- A fixed tube that leads a robot's cable bundle, 35 mm thick, up through its turning base joint.
- Datum: underside of the base deck. The deck has a 70 mm bore, 18 deep, three M5 threads on an 88 mm circle, and an O-ring recess of 76.6 mm round the bore.
- Above the deck, parts with a 72 mm bore spin round it at up to 1160 rpm.
- A rotary lip seal for a 70 mm shaft runs on it between 135 and 145 mm, turning at up to 190°/s. It is already in place when the tube is pushed up from below.
- The turret's opening round the tube, 76 mm wide, ends at 154 mm.
- The bundle twists ±185° inside. Grease outside.
- 300 pieces a year.

The outside is set by the seal and the spinning parts: 69.97 mm, which leaves 1 mm to the 72 mm bores. A 5 mm wall gives a 60 mm bore, ample for a 35 mm bundle that twists.

The tube rises to 160 mm, 6 mm above the turret's opening, so the bundle rubs on a smooth fixed edge and not on a turning casting. Both ends of the bore are rounded to a 2 mm radius, because the corners of a plain 0.5 mm chamfer would chafe the bundle as it twists. The tapered top has 3 mm of wall for it, which leaves 1 mm flat.

The seal must slip over the top end blind. That end therefore tapers by 2 mm in radius over 6 mm of length, so the lip opens without being cut. The seal's track is induction-hardened to 52 HRC and ground, because dust under the lip would groove soft steel. That calls for C45.

At the foot a 98 mm flange, 5 thick, covers the O-ring and takes three M5. They carry little: the tube's weight, the squeeze of the O-ring, seal drag and cable friction. It is all one turned piece.

The model, in FreeCAD:

```python
"""J1 liner. Z points up from the floor; the underside of the base deck is at z = 98."""

import math
import FreeCAD as App
import Part
from FreeCAD import Vector

LEAD = 0.5  # lead-in of seats and spigots
SEAL_LEAD = (2, 6)  # radial and axial; the cone that opens a large lip seal, DIN 3760


def polar(radius, angle):
    return radius * math.cos(math.radians(angle)), radius * math.sin(math.radians(angle))


CAP_SCREWS = {3: (0.5, 5.5, 2.5, 3.4), 4: (0.7, 7, 3, 4.5), 5: (0.8, 8.5, 4, 5.5), 6: (1, 10, 5, 6.6), 8: (1.25, 13, 6, 9), 10: (1.5, 16, 8, 11), 12: (1.75, 18, 10, 13.5)}  # pitch, head, key, clearance hole
SLIP = 0.03  # a spigot is this much under its bore

DECK_UNDER = 98
J1_LINER_D, J1_LINER_BORE, J1_LINER_TOP, J1_LINER_FLANGE, J1_LINER_BOLTS = 70, 60, 258, (98, 5), (88, 3, 5)
J1_LINER_EDGE = 2  # radius at both ends of the bore, where the bundle rubs

start = DECK_UNDER - J1_LINER_FLANGE[1]
flange_r = J1_LINER_FLANGE[0] / 2
spigot_r = (J1_LINER_D - SLIP) / 2

# The (radius, z) corners of the blank
section = [
    (0, start),
    (flange_r - LEAD, start),
    (flange_r, start + LEAD),
    (flange_r, DECK_UNDER - LEAD),
    (flange_r - LEAD, DECK_UNDER),
    (spigot_r, DECK_UNDER),
    (spigot_r, J1_LINER_TOP - SEAL_LEAD[1]),
    (spigot_r - SEAL_LEAD[0], J1_LINER_TOP),
    (0, J1_LINER_TOP),
    (0, start),
]
profile = Part.Face(Part.makePolygon([Vector(r, 0, z) for r, z in section]))
piece = profile.revolve(Vector(0, 0, 0), Vector(0, 0, 1), 360)

# Clearance holes through the flange
circle_d, count, size = J1_LINER_BOLTS
cuts = []
for k in range(count):
    x, y = polar(circle_d / 2, 360 * k / count)
    cuts.append(Part.makeCylinder(CAP_SCREWS[size][3] / 2, J1_LINER_FLANGE[1] + 2, Vector(x, y, start - 1)))

# the bore
cuts.append(Part.makeCylinder(J1_LINER_BORE / 2, J1_LINER_TOP - start + 2, Vector(0, 0, start - 1)))
piece = piece.cut(cuts)

bore_edges = [e for e in piece.Edges if isinstance(e.Curve, Part.Circle) and abs(e.Curve.Radius - J1_LINER_BORE / 2) < 1e-3]
result = piece.makeFillet(J1_LINER_EDGE, bore_edges)
Part.show(result)
```
